One adapter a year is needed between a robot's tool flange and a box-shaped plastic claw, so that the claw comes off from outside while the adapter stays on the arm. From the flange's face and axis: the flange has a 15.95 mm pilot, 3 mm high, and four M4 threads, 8 mm deep, on a 34 mm circle. The claw's open top slips over the adapter. Inside it is 64.4 x 70.4 mm, with corners cut off by 7 mm, and it is held through the two flanks that stand 70.4 mm apart. The flange can turn the claw with 14 N m at its peak. The claw's own cable, 3 mm across, comes through the flange's centre.

Once the claw is on, its box hides the flange screws. So the adapter is screwed to the flange first, and the claw is held from the side by four M3 screws, 14 mm either side of the middle of each flank.

Those edge threads set the thickness: in 8 mm plate an M3 has 2.5 mm of metal on both sides. They need a firm thread, hence 6061 and not plastic. At 14 N m each screw, 38 mm from the axis, takes 14 / 0.038 / 4 = 92 N.

The outline is 64 x 70 mm with 7 mm corners, which leaves 0.2 mm all round for the claw to slip on. It is laser-cut. The centre is then reamed to 16 mm for the pilot, which also lets the cable through, and four 4.5 mm holes are drilled for the M4 screws.

CAD program (CadQuery, mm):

```python
"""Claw plate. z = 8 is the face that lies on the flange, and the claw hangs toward -z."""

import cadquery as cq

CLAW = (70, 76, 92)
CLAW_WALL, CLAW_PLATE, CLAW_SCREW_X = 3, 8, 14  # the claw comes off its plate by four screws in its flanks
SERVO_PILOT = 16
TOOL_SCREWS = 34
PITCH = {3: 0.5, 4: 0.7, 5: 0.8, 6: 1, 8: 1.25, 10: 1.5, 12: 1.75, 16: 2}
CLEAR = {3: 3.4, 4: 4.5, 5: 5.5, 6: 6.6, 8: 9, 10: 11, 12: 13.5}


def tapped(body, plane, points, size, depth):
    """A blind thread with its deeper core hole."""
    places = cq.Workplane(plane).pushPoints(points)
    thread = places.circle(size / 2).extrude(-depth)
    core = places.circle((size - PITCH[size]) / 2).extrude(-(depth + 3 * PITCH[size]))
    return body.cut(thread).cut(core)


CLAW_SCREWS = [(CLAW_SCREW_X, 0), (-CLAW_SCREW_X, 0)]

depth, width, _ = CLAW
adapter = (
    cq.Workplane("XY")
    .box(depth - 2 * CLAW_WALL, width - 2 * CLAW_WALL, CLAW_PLATE, centered=(True, True, False))
    .edges("|Z")
    .chamfer(7)
    .faces(">Z")
    .workplane(origin=(0, 0, CLAW_PLATE))
    .hole(SERVO_PILOT)
    .faces(">Z")
    .workplane(origin=(0, 0, CLAW_PLATE))
    .polarArray(TOOL_SCREWS / 2, 45, 360, 4)
    .hole(CLEAR[4])
)
for side in (-1, 1):
    flank = cq.Plane((0, side * (width / 2 - CLAW_WALL), CLAW_PLATE / 2), (1, 0, 0), (0, side, 0))
    adapter = tapped(adapter, flank, CLAW_SCREWS, 3, 7)

result = adapter
```
